- Fixes the lower part of a leaning support leg to an upright post at the back of a robot.
- Datum: the middle of the post's rear face; heights from the ground.
- Post: 20 mm wide, with an upright slot that takes M4 nuts at any height.
- Leg: a flat face 50 mm wide, centred on the post and leaning 6 degrees toward it at the top. It is 20.5 mm from the post at height 108 and 15 mm at height 160.
- Two M4 screws come through the leg, square to its face, 15 mm to one side, at heights 116 and 142. They stand 8 mm out of it and need threads.
- Another mount holds the leg near height 300.
- Load: 240 N up along the leg, 15 mm behind its face.
- Outdoors. Four a year.

The gap between post and leg is a wedge, so the part is one: 52 mm high, 20.5 mm thick at the bottom and 15 at the top. Seen from the side the 6 degrees are just part of the outline, and the mill cuts them without tilting the work.

The leg covers the whole back, so the screws into the post must disappear. Their heads sit in 9 mm counterbores with 5 mm of metal below, at heights 116 and 152.

The leg's screws lie 15 mm to one side, so the wedge reaches 22 mm that way and only 10 the other, flush with the post. Their holes are blind, with 9 mm of M4 thread, and 6061 holds that well. At the wedge the 240 N runs about 33 mm off the post. The upper mount, some 170 mm higher, turns that into about 47 N of pull. The load leans toward the post and presses 25 N against it, so about 22 N of pull are left.

CAD program (CadQuery, mm):

```python
"""Leg wedge. The middle of the post's rear face lies at x = 340, y = 0, and the leg is on its +x side; z is the height from the ground."""

import math
import cadquery as cq

RAIL = 20
HALF = RAIL / 2
TAIL_X = 330
LEG_T = 30
LEG_TILT = 6
REAR_LEG = (376, 195, 104)
LEG_BOLTS = [(15, 14), (15, 40)]
MOUNT_SEAT_D = 9
MOUNT_TOE = 5
OUTRIGGER_POST = 14
WEDGE_BOLT_Z = (116, 152)
PITCH = {4: 0.7}
CLEAR = {4: 4.5}


def tapped(d, grip):
    """The cutter of a tapped hole for a screw that goes in by grip; its mouth is at the origin and it runs along -z."""
    pitch = PITCH[d]
    tap, depth = round(grip + 1.6 * pitch, 1), round(grip + 3.4 * pitch, 1)
    mouth, r = d / 2, round(d - pitch, 2) / 2
    tip = depth + r / math.tan(math.radians(59))
    profile = [(0, 0), (mouth, 0), (mouth, -tap), (r, -tap), (r, -depth), (0, -tip)]
    return cq.Workplane("XZ").polyline(profile).close().revolve(360, (0, 0), (0, 1)).val()


def before_rear_leg(out, z):
    """The x and z of a point that lies so far in front of a rear leg's face."""
    lean = math.radians(LEG_TILT)
    return REAR_LEG[0] - (LEG_T / 2 + out) / math.cos(lean) - (z - REAR_LEG[2]) * math.tan(lean), z


LEAN = math.radians(LEG_TILT)
# the rear mounts are drawn at y = 0
LEG_FACE = cq.Plane(
    origin=(REAR_LEG[0] - LEG_T / 2 * math.cos(LEAN), 0, REAR_LEG[2] - LEG_T / 2 * math.sin(LEAN)),
    xDir=(0, 1, 0),
    normal=(math.cos(LEAN), 0, math.sin(LEAN)),
)
WEDGE_Z, WEDGE_Y = (WEDGE_BOLT_Z[0] - 8, WEDGE_BOLT_Z[1] + 8), (-HALF, LEG_BOLTS[0][0] + OUTRIGGER_POST / 2)
WEDGE = [(TAIL_X + HALF, WEDGE_Z[0]), *[before_rear_leg(0, z) for z in WEDGE_Z], (TAIL_X + HALF, WEDGE_Z[1])]
WEDGE_BOLTS = [(0, z) for z in WEDGE_BOLT_Z]

wedge = (
    cq.Workplane("XZ", origin=(0, WEDGE_Y[1], 0))
    .polyline(WEDGE)
    .close()
    .extrude(WEDGE_Y[1] - WEDGE_Y[0])
)

seats = (
    cq.Workplane("YZ", origin=(TAIL_X + HALF + MOUNT_TOE, 0, 0))
    .pushPoints(WEDGE_BOLTS)
    .circle(MOUNT_SEAT_D / 2)
    .extrude(RAIL)
)
bolt_holes = (
    cq.Workplane("YZ", origin=(TAIL_X + HALF, 0, 0))
    .pushPoints(WEDGE_BOLTS)
    .circle(CLEAR[4] / 2)
    .extrude(MOUNT_TOE)
)
thread = tapped(4, 8)
leg_threads = (
    cq.Workplane(LEG_FACE)
    .pushPoints(LEG_BOLTS)
    .eachpoint(lambda loc: thread.moved(loc), useLocalCoordinates=True)
)

result = wedge.cut(seats).cut(bolt_holes).cut(leg_threads)
```
